- Passes oil, air or water at 172 bar from a fixed stem to a hose that goes round with a drum.
- Datum: the axle's end face; distances run outward along the stem.
- Stem: plated steel, 19.92 mm across, free from 0 to 32.8 mm between the axle and a collar. A 10 mm cross hole lies at 16.4 mm.
- Hose: swivel nut with 37 degree seat, 3/4-16 UNF to SAE J514, leaving square to the stem.
- Drive: two walls 43 mm apart, opposite the hose, from 22.5 to 47.5 mm off the centre line and up to 20.7 mm along it. The floor between them is 2.3 mm behind the datum.
- A fixed post stands 35 mm from the datum.
- Passage no smaller than a 9.5 mm hole. Drag must stay low, with no end thrust.
- 12.5 turns each way per use; 2,000 bodies made a year.

Brass C360 runs well on plated steel, resists water and machines quickly. The body is sawn from bar, turned and milled.

It is a block 40 mm wide and 32 mm long, which leaves 0.8 mm of end float. Its tail reaches 34 mm behind the stem's centre, between the driving walls, with 1.5 mm of play each side.

Inside the 20 mm bore, a ring channel 28 mm across and 11 mm wide links cross hole and outlet at any angle. Its two ways give at least 88 mm², more than the 10 mm outlet bore. The 6 mm side walls there average 17.2 x 14 / 6 = 40 MPa.

A groove on each side takes an O-ring and a back-up ring, as the pressure would push plain rubber into the running gap. Both seal on the same diameter, so pressure gives no end thrust.

The threaded nose carries the 37 degree cone.

CAD program (OpenSCAD, mm):

```openscad
// Swivel body. Origin on the stem's centre line, level with its cross hole,
// 16.4 mm from the datum; z runs along the stem, the nose along +x.

$fn = 96;
eps = 0.01;

RELIEF = 3;
FLARE_D = 19.05;
FLARE_L = 19;
FLARE_ANGLE = 37;
FLARE_TIP = 10.8;
NOSE_D = 16.3;
NOSE_L = 6.4;
FLARE_CONE = (NOSE_D - FLARE_TIP) / 2 / tan(FLARE_ANGLE);
BODY_BORE = 20;
BODY_L = 32;
BODY_W = 40;
BODY_TAIL = 34;
BODY_FILLET = 1;
CHANNEL_D = 28;
CHANNEL_W = 11;
STEM_D = BODY_BORE - 0.08;
PORT_FACE = BODY_W / 2 + FLARE_L;
SEAL_DEPTH = 1.6;
SEAL_FROM = 9.5;
SEAL_ROOM = 2.4;
BACKUP_T = 1.4;
SEAL_FLOOR = STEM_D + 2 * SEAL_DEPTH;
SEAL_GROOVE = SEAL_ROOM + BACKUP_T;
END_BORE = 10;

// Half section of the flare end (r, x).
module flare_outline() {
    r = FLARE_D / 2;
    nose = NOSE_D / 2;
    crest = PORT_FACE - NOSE_L;
    face = BODY_W / 2;
    polygon([
        [0, PORT_FACE],
        [FLARE_TIP / 2, PORT_FACE],
        [nose, PORT_FACE - FLARE_CONE],
        [nose, crest],
        [r, crest - r + nose],
        [r, face + RELIEF],
        [nose, face + RELIEF],
        [nose, face - eps],
        [0, face - eps]
    ]);
}

module flare() {
    rotate([0, 90, 0])
        rotate_extrude()
            flare_outline();
}

module body() {
    translate([-BODY_TAIL, 0, 0])
        rotate([0, 90, 0])
            linear_extrude(height = BODY_TAIL + BODY_W / 2)
                offset(r = BODY_FILLET)
                    offset(delta = -BODY_FILLET)
                        square([BODY_L, BODY_W], center = true);
}

module bore() {
    cylinder(h = 2 * BODY_L, d = BODY_BORE, center = true);
}

module channel() {
    cylinder(h = CHANNEL_W, d = CHANNEL_D, center = true);
}

module seal_grooves() {
    for (s = [1, -1])
        translate([0, 0, s * (SEAL_FROM + SEAL_GROOVE / 2)])
            cylinder(h = SEAL_GROOVE, d = SEAL_FLOOR, center = true);
}

module end_bore() {
    rotate([0, 90, 0])
        cylinder(h = PORT_FACE + eps, d = END_BORE);
}

difference() {
    union() {
        body();
        flare();
    }
    bore();
    channel();
    seal_grooves();
    end_bore();
}
```
